This link joins a brake lever's blade to its adapter. Datum: reach pivot axis, middle plane; +y to the grip, blade towards −x, z up; mm.

- Pivot: a 5 thick tongue, R5.75 towards the blade, on a 7 × 5.15 bush; M5 bolt (head 9.4), 10 mm washer and nut, 3 kN clamp. The tongue's front finger reaches 10.6 out and must stop the forward swing on a flat at y −4.5. A 3 mm return spring at x −8.4 pushes on it, from y 2.8.
- Adjuster: a domed nose, R4.4, pushes at (−18.7, 5.4) along 236° with 780 N.
- Blade: hinged along y at x −22, folds up 77°. Tongue 5.25 plus front shim 0.8, centred near y −3.5; screw with 5 mm shoulder, M3 end, 6 × 1.2 head.
- Detent: 4 mm ball, centre 7.55 from the hinge; its spring's far end at 17.

Panic pull: 300 N at (−50.5, −26) along 149°. Muddy; 2,000 a year.

Two forks at right angles in one light, highly loaded link mean aluminium 7075-T6, milled from flat bar and black anodised.

The pivot fork is 5.2 mm wide, so the cheeks clamp the bush and not the tongue. Spot faces 1.2 mm deep seat the bolt's head and the washer. The blade's slot is 6.2 mm: tongue, shim and 0.15 mm of play. Braking stretches the rear cheek's root, which gets a 1 mm radius; the front root stays square for the shim.

An oval cup of 4.5 mm radius hugs the nose and spreads its thrust. The hinge screw's shoulder seats 2.2 mm inside the rear cheek, and its head has a 1.35 mm counterbore, deeper than the head, so it cannot pinch the fork.

A level detent hole would cut through the return spring's hole. This one slants down 22° and ends in a 3.5 mm keel, with thin walls at its end. It is drilled on an angle plate, short of its depth, and finished with a flat-ended cutter: at full depth a 118° drill point would run 1.3 mm further and break out through the keel's end.

CAD program (FreeCAD, mm):

```python
"""Knuckle."""

import math
import FreeCAD as App
import Part
from FreeCAD import Vector

ADAPTER_ANGLE = 56
BLEND_R = 3.5
EYE_R = 8
FRONT_Y = -9.7
FRONT_KNEE_X = -9.4
PIVOT_HOLE = 5.1  # in the cheeks and the bush
NOSE_X = -6
KNUCKLE_T, KNUCKLE_EDGE, FORK_W = 11, 0.6, 5.2
HINGE_X, SLOT_END_X, SLOT_FRONT_Y, SLOT_REAR_Y = -22, -15.5, -6.6, -0.4
SLOT_MIDDLE_Y = (SLOT_FRONT_Y + SLOT_REAR_Y) / 2
CHEEK_FILLET = 1  # the rear cheek's root, which braking stretches; the front one is square, for the shim
BACK, BACK_ANGLE, LUG_W, BEVEL_ANGLE = (-6.8, 4.7), 14, 5.6, 22
RECESS_X, RECESS_R = -11.7, 1.6
SPOT_DEPTH, SPOT_PLAY = 1.2, 0.4  # spot faces for the pivot bolt's head and its washer
CUP_Y, CUP_R, CUP_L, CUP_DEPTH = 18.7, 4.5, 1, 0.5  # oval cup in the lug, which hugs the stem's dome
WEB_X, WEB_Y, WEB_CORNER, WEB_ANGLE = -6, -4.5, 2, 35  # its cut corner clears the finger's root
HINGE_D, HINGE_SEAT_Y = 5, 1.8  # the hinge screw's shoulder seats inside the rear cheek
EXIT_D, EXIT_Y = 6, 6.3  # spot face where its thread leaves the lug
RETURN_X, RETURN_HOLE, RETURN_FLOOR_Y = -8.4, 3.2, 2.8
DETENT_Y = -2.55
DETENT_ANGLE = 22
DETENT_HOLE = 4.2
DETENT_FLOOR = 17
KEEL_X, KEEL_L, KEEL_W, KEEL_H, KEEL_R = -10.8, 11.2, 6, 3.5, 1
RAMP_Z, RAMP_R = -2.7, 2.5  # from here down the end of the fork is square to the hole, and guides the ball
RAMP_WAY = Vector(-math.sin(math.radians(DETENT_ANGLE)), 0, -math.cos(math.radians(DETENT_ANGLE)))
PIVOT_HEAD = (9.4, 3.4, 0.8)
COUNTERBORE_D, COUNTERBORE_DEPTH = 6.4, 1.35  # deeper than the hinge screw's head, which can't pinch the fork
HINGE_THREAD = 3
WASHER_D = 10
X, Y, Z = Vector(1, 0, 0), Vector(0, 1, 0), Vector(0, 0, 1)
BEVEL = (
    App.Placement(Vector(*BACK, KNUCKLE_T / 2), App.Rotation(Z, BACK_ANGLE))
    * App.Placement(Vector(0, -KNUCKLE_EDGE, 0), App.Rotation(X, -BEVEL_ANGLE))
)
CUP = (
    App.Placement(Vector(0, 0, 0), App.Rotation(Z, ADAPTER_ANGLE))
    * App.Placement(Vector(NOSE_X + CUP_R, CUP_Y, 0), App.Rotation(Z, 90))
)


def polar(radius, angle, centre=(0, 0)):
    angle = math.radians(angle)
    return Vector(*centre) + Vector(radius * math.cos(angle), radius * math.sin(angle), 0)


def edges_along(shape, way):
    """The straight edges that run along an axis."""
    return [edge for edge in shape.Edges if abs(edge.tangentAt(edge.FirstParameter).dot(way)) > 0.999]


def eye_tangent():
    """Where the slanted front of the knuckle and of the tongue runs into the eye."""
    knee = math.hypot(FRONT_KNEE_X, FRONT_Y)
    return polar(EYE_R, 180 + math.degrees(math.asin(-FRONT_Y / knee) + math.acos(EYE_R / knee)))


def knuckle_plate():
    """The eye, the two cheeks of the hinge, and the lug that meets the stem's nose, in one thick plate."""
    end = HINGE_X - KNUCKLE_T / 2
    back, along = Vector(*BACK), polar(1, BACK_ANGLE)
    lug_back = polar(LUG_W, BACK_ANGLE + 90, BACK)
    lug_normal = polar(1, ADAPTER_ANGLE)

    def on_lug_face(point):
        return point + along * ((NOSE_X + CUP_DEPTH - point.dot(lug_normal)) / along.dot(lug_normal))

    root, tip = on_lug_face(back), on_lug_face(lug_back)
    heel = lug_back + along * ((end - lug_back.x) / along.x)
    reach = back.dot(along)
    neck = back - along * (reach + math.sqrt(reach**2 - back.dot(back) + EYE_R**2))  # where the back meets the eye
    knee = Vector(FRONT_KNEE_X, FRONT_Y, 0)
    start = eye_tangent()
    eye = Part.Arc(start, Vector(EYE_R, 0, 0), neck).toShape()
    sides = Part.makePolygon([neck, root, tip, heel, Vector(end, FRONT_Y, 0), knee, start])
    outline = Part.Face(Part.Wire([eye] + sides.Edges))
    plate = outline.translated(Vector(0, 0, -KNUCKLE_T / 2)).extrude(Vector(0, 0, KNUCKLE_T))
    for corner, blend in ((neck, BLEND_R), (root, BLEND_R), (tip, 1.5), (knee, 15)):
        edge = min(plate.Edges, key=lambda e: e.CenterOfMass.distanceToPoint(corner))
        plate = plate.makeFillet(blend, [edge])
    return plate


def web_corner():
    """The ends of the slanted face between the floor of the fork and the floor of the finger's recess."""
    return (WEB_X, WEB_Y + WEB_CORNER / math.tan(math.radians(WEB_ANGLE))), (WEB_X - WEB_CORNER, WEB_Y)


def ramp_slot(x, z, width, corner):
    """A slot with rounded corners, whose end is upright above z and follows the ramp below."""
    block = Part.makeBox(1, width, 60, Vector(x - 1, SLOT_MIDDLE_Y - width / 2, z))
    block = block.makeFillet(corner, edges_along(block, X))
    face = max(block.Faces, key=lambda f: f.CenterOfMass.x)
    return face.extrude(RAMP_WAY * 40)


def square_slot():
    """The front half of the fork for the blade."""
    half = Part.makeBox(40, 10, 40, Vector(SLOT_END_X - 20, SLOT_MIDDLE_Y - 10, -20))
    return ramp_slot(SLOT_END_X, RAMP_Z, SLOT_REAR_Y - SLOT_FRONT_Y, RAMP_R).common(half)


def rounded_slot():
    """The rear half of the fork for the blade, with a fillet all along its end and its ramp."""
    half = Part.makeBox(40, 10, 40, Vector(SLOT_END_X - 20, SLOT_MIDDLE_Y, -20))
    core = ramp_slot(
        SLOT_END_X - CHEEK_FILLET,
        RAMP_Z + CHEEK_FILLET * math.tan(math.radians(DETENT_ANGLE / 2)),
        SLOT_REAR_Y - SLOT_FRONT_Y - 2 * CHEEK_FILLET,
        RAMP_R - CHEEK_FILLET,
    )
    return core.makeOffsetShape(CHEEK_FILLET, 1e-4, True).common(half)


def hinge_turn(points, angle):
    """An outline of (y, z) points, turned about the hinge from the top towards the end of the cheeks."""
    outline = [Vector(HINGE_X, y, z) for y, z in points]
    face = Part.Face(Part.makePolygon(outline + outline[:1]))
    return face.revolve(Vector(HINGE_X, 0, 0), Vector(0, -1, 0), angle)


radius = KNUCKLE_T / 2
knuckle = knuckle_plate()
rims = [edge for edge in knuckle.Edges if abs(edge.CenterOfMass.z) > radius / 2]
knuckle = knuckle.makeChamfer(KNUCKLE_EDGE, rims)
bevel = Part.makeBox(18, 10, 5, Vector(-23, 0, 0))
bevel.Placement = BEVEL
knuckle = knuckle.cut(bevel)

# front cheek, round and chamfered
front_cheek = hinge_turn(
    [
        (FRONT_Y - 1, radius - KNUCKLE_EDGE - 1),
        (FRONT_Y + KNUCKLE_EDGE, radius),
        (DETENT_Y, radius),
        (DETENT_Y, 2 * radius),
        (FRONT_Y - 1, 2 * radius),
    ],
    180,
)
# rear cheek: its square lower corner stops the blade
rear_cheek = hinge_turn(
    [
        (DETENT_Y, radius),
        (DETENT_Y + 2 * radius, radius),
        (DETENT_Y + 2 * radius, 2 * radius),
        (DETENT_Y, 2 * radius),
    ],
    90,
)
knuckle = knuckle.cut(front_cheek).cut(rear_cheek)

keel = Part.makeBox(
    KEEL_L, KEEL_W, KEEL_H, Vector(KEEL_X - KEEL_L / 2, DETENT_Y - KEEL_W / 2, -radius - KEEL_H)
)
keel = keel.makeFillet(KEEL_R, edges_along(keel, Z))
knuckle = knuckle.fuse(keel)

# fork for the blade
knuckle = knuckle.cut(square_slot()).cut(rounded_slot())

# fork for the adapter
outline = [(10, 10), (WEB_X, 10), *web_corner(), (WEB_X, -10), (10, -10), (10, 10)]
adapter_fork = Part.Face(Part.makePolygon([Vector(x, y, -FORK_W / 2) for x, y in outline]))
adapter_fork = adapter_fork.extrude(Vector(0, 0, FORK_W))
# recess for the tongue's finger
recess = Part.makeBox(12, WEB_Y - FRONT_Y, FORK_W, Vector(RECESS_X, FRONT_Y, -FORK_W / 2))
recess = recess.makeFillet(RECESS_R, edges_along(recess, Y))
knuckle = knuckle.cut(adapter_fork).cut(recess)

knuckle = knuckle.cut(Part.makeCylinder(PIVOT_HOLE / 2, 4 * radius, Vector(0, 0, -2 * radius)))
for side, diameter in ((1, PIVOT_HEAD[0]), (-1, WASHER_D)):
    spot = Part.makeCylinder(
        (diameter + SPOT_PLAY) / 2, 2 * SPOT_DEPTH, Vector(0, 0, side * radius - SPOT_DEPTH)
    )
    knuckle = knuckle.cut(spot)

slant = CUP_R * math.sqrt(0.5)
left, right = Vector(-CUP_L / 2 - CUP_R, 0, 0), Vector(CUP_L / 2 + CUP_R, 0, 0)
top_left, top_right = Vector(-CUP_L / 2, CUP_R, 0), Vector(CUP_L / 2, CUP_R, 0)
cup = Part.Face(Part.Wire([
    Part.Arc(left, Vector(-CUP_L / 2 - slant, slant, 0), top_left).toShape(),
    Part.LineSegment(top_left, top_right).toShape(),
    Part.Arc(top_right, Vector(CUP_L / 2 + slant, slant, 0), right).toShape(),
    Part.LineSegment(right, left).toShape(),
]))
cup = cup.revolve(Vector(0, 0, 0), X, 360)
cup.Placement = CUP
knuckle = knuckle.cut(cup)

for x, diameter, depth in (
    (HINGE_X, HINGE_THREAD, 4 * radius),
    (HINGE_X, COUNTERBORE_D, COUNTERBORE_DEPTH),
    (HINGE_X, HINGE_D, HINGE_SEAT_Y - FRONT_Y),
    (RETURN_X, RETURN_HOLE, RETURN_FLOOR_Y - FRONT_Y),
):
    knuckle = knuckle.cut(Part.makeCylinder(diameter / 2, depth, Vector(x, FRONT_Y, 0), Y))
knuckle = knuckle.cut(Part.makeCylinder(EXIT_D / 2, 2, Vector(HINGE_X, EXIT_Y, 0), Y))

detent_way = Vector(math.cos(math.radians(DETENT_ANGLE)), 0, -math.sin(math.radians(DETENT_ANGLE)))
detent = Part.makeCylinder(DETENT_HOLE / 2, DETENT_FLOOR, Vector(HINGE_X, DETENT_Y, 0), detent_way)
knuckle = knuckle.cut(detent)

result = knuckle.removeSplitter()
Part.show(result)
```
